Seven conveyor rollers turn on fixed axles, and each roller end needs a cap that keeps dust and packaging scraps out of its bearing. The cap also has to locate the roller endways.

Measure outward from the bearing's outer face, which is flush with the roller's end. The bearing is a 6002: bore 15, outside 32, inner ring up to 20.4 mm. The inner ring stands still on the axle, which is ground to 14.96 mm; the outer ring and the roller turn at 150 rpm. The roller's end face is at least 45 mm across. Something solid stands 6 mm out: the deck's rail at one end, a cross pin through the axle at the other.

The roller should float 0.5 mm each way. End thrust is light. With 14 on a robot, that makes 2,100 a year.

The cap stands still with the axle while the roller turns beside it, so it may touch only the bearing's inner ring. A small boss, 20 mm across and 1 mm high, does that and stays inside the ring's 20.4 mm.

Behind the boss a 38 mm disc covers the 32 mm bearing with 3 mm to spare all round. The boss keeps it at least 1 mm off the turning face, so nothing rubs. With the float, that gap runs from 1 to 2 mm: it holds back larger scraps, but fine dust gets through. The cap alone would therefore miss the need, so the roller's designer is asked to order the bearings with rubber seals on both sides, as 6002-2RS, which stop the dust that passes the cap. They are the same size, and their seals lie a little behind the rings' faces, so the cap fits them as it is and its boss still touches only the inner ring.

The length is 5.5 mm. With 6 mm to the rail or pin, that leaves the 0.5 mm float, and thrust goes through the cap into something solid. The back tapers to 24 mm.

Acetal stretches enough for a press fit: the bore is 14.87 mm on a 14.96 mm axle, so no screw or clip is needed. The cap is turned from rod and parted off complete.

CAD program (CadQuery, mm):

```python
"""Dust cap. z = 0 is the boss's face, 0.5 mm out from the bearing's face when the roller is centred; +z points outward."""

import cadquery as cq

DUST_CAP_D = 38
DUST_CAP_BORE = 14.87
DUST_CAP_L = 5.5

DUST_CAP_OUTSIDE = [(10, 0), (10, 1), (DUST_CAP_D / 2, 1), (DUST_CAP_D / 2, 3), (12, DUST_CAP_L)]

cap = (
    cq.Workplane("XZ")
    .polyline([(0, 0), *DUST_CAP_OUTSIDE, (0, DUST_CAP_L)])
    .close()
    .revolve(360, (0, 0), (0, 1))
    .faces(">Z")
    .workplane(origin=(0, 0, DUST_CAP_L))
    .hole(DUST_CAP_BORE)
)

result = cap
```
